In a drone's three-axis gimbal, this part hangs from the pan motor and carries the roll motor. x runs aft, z up, and y = 0 is the middle.

- Pan motor: vertical axis at x = -34, turning face at z = 79.5, facing down.
- Roll motor: axis along x at z = 42.5, fixed face at x = -11, facing aft.
- Both are 24 mm across, with three M2 threads on a 14 mm circle and a 6 mm hollow shaft for cables.
- The cables leave the pan shaft, pass behind the roll motor and enter its shaft from the rear.
- Hanging on the roll motor is about 0.17 kg, centred near x = -55. Allow for 2.4 g.
- It pans ±65°. The fuselage's front wall is at x = -3.
- Rubber buttons end 1.3 mm above the pan motor's turning face.
- Small deflection matters more than strength. Outdoors.
- 4,000 a year.

Two motor faces at right angles call for an L: a flange under the pan motor and a web behind the roll motor. Die-cast A380 makes it in one stiff piece, and milling both faces of the flange removes the draft where the motor seats. With a sharp inner corner between flange and web, the casting would tend to crack there and the die would wear, so the corner has a 2 mm radius. The milling underneath stops short of that radius; motors and screw heads lie well clear of it.

Both legs are 2.5 mm thick. The hanging load in a 2.4 g climb is 4.0 N, about 45 mm from the web, or 0.18 N m. Beside a 7 mm cable hole the 21.4 mm wide web keeps 14.4 mm, which gives about 12 MPa. The thickness therefore serves stiffness.

The web's rear corners swing at a radius of 27.7 mm, against 31 mm to the fuselage. That leaves the cables a narrow passage.

Three 7 mm holes guide the cables: one on each motor axis, and one in the web at z = 59.5, where they cross to its rear. Rounded ends follow the motors' outlines and save weight.

The part in CadQuery (millimetres):

```python
"""Pan arm."""

from math import cos, radians, sin
import cadquery as cq

PAN_X = -34
PAN_Z = 79.5
TILT_Z = 42.5
ROLL_X = -22
GIMBAL_H = 11
GIMBAL_PCD = 14
GIMBAL_BORE = 6
LINK_WALL = 2.5

WEB_X = ROLL_X + GIMBAL_H
PAN_PLAN = [(WEB_X + 4, -10.7), (WEB_X + 4, 10.7), (PAN_X - 12, 12.5), (PAN_X - 12, -12.5)]
PAN_CABLE_Z = TILT_Z + 17

drilled = True

flange = (
    cq.Workplane("XY", origin=(0, 0, PAN_Z - LINK_WALL))
    .polyline(PAN_PLAN)
    .close()
    .extrude(LINK_WALL)
    .edges("|Z and <X")
    .fillet(11.8)
    .cut(cq.Workplane("YZ", origin=(WEB_X + LINK_WALL, 0, PAN_Z)).rect(40, 20).extrude(10))
)

web = (
    cq.Workplane("YZ", origin=(WEB_X, 0, 0))
    .moveTo(-10.7, PAN_Z)
    .lineTo(-10.7, TILT_Z - 11 + 10.7)
    .threePointArc((0, TILT_Z - 11), (10.7, TILT_Z - 11 + 10.7))
    .lineTo(10.7, PAN_Z)
    .close()
    .extrude(LINK_WALL)
)

# the casting's radius between flange and web
corner = (
    cq.Workplane("XZ", origin=(WEB_X, 0, PAN_Z - LINK_WALL))
    .moveTo(-2, 0)
    .threePointArc((-2 + 2 * cos(radians(45)), -2 + 2 * sin(radians(45))), (0, -2))
    .lineTo(0, 0)
    .close()
    .extrude(10.7, both=True)
)

arm = flange.union(web).union(corner)

web_plane = cq.Workplane("YZ", origin=(WEB_X, 0, TILT_Z))
arm = arm.cut(
    web_plane.pushPoints([(0, 0), (0, PAN_CABLE_Z - TILT_Z)])
    .circle((GIMBAL_BORE + 1) / 2)
    .extrude(LINK_WALL)
)

if drilled:
    arm = arm.cut(
        cq.Workplane("YZ", origin=(WEB_X, 0, TILT_Z))
        .polarArray(GIMBAL_PCD / 2, 45, 360, 3)
        .circle(2.3 / 2)
        .extrude(LINK_WALL)
    )
    arm = arm.cut(
        cq.Workplane("XY", origin=(PAN_X, 0, PAN_Z))
        .polarArray(GIMBAL_PCD / 2, 180, 360, 3)
        .circle(2.3 / 2)
        .extrude(-LINK_WALL)
    )
    arm = arm.cut(
        cq.Workplane("XY", origin=(PAN_X, 0, PAN_Z))
        .circle((GIMBAL_BORE + 1) / 2)
        .extrude(-LINK_WALL)
    )

result = arm
```
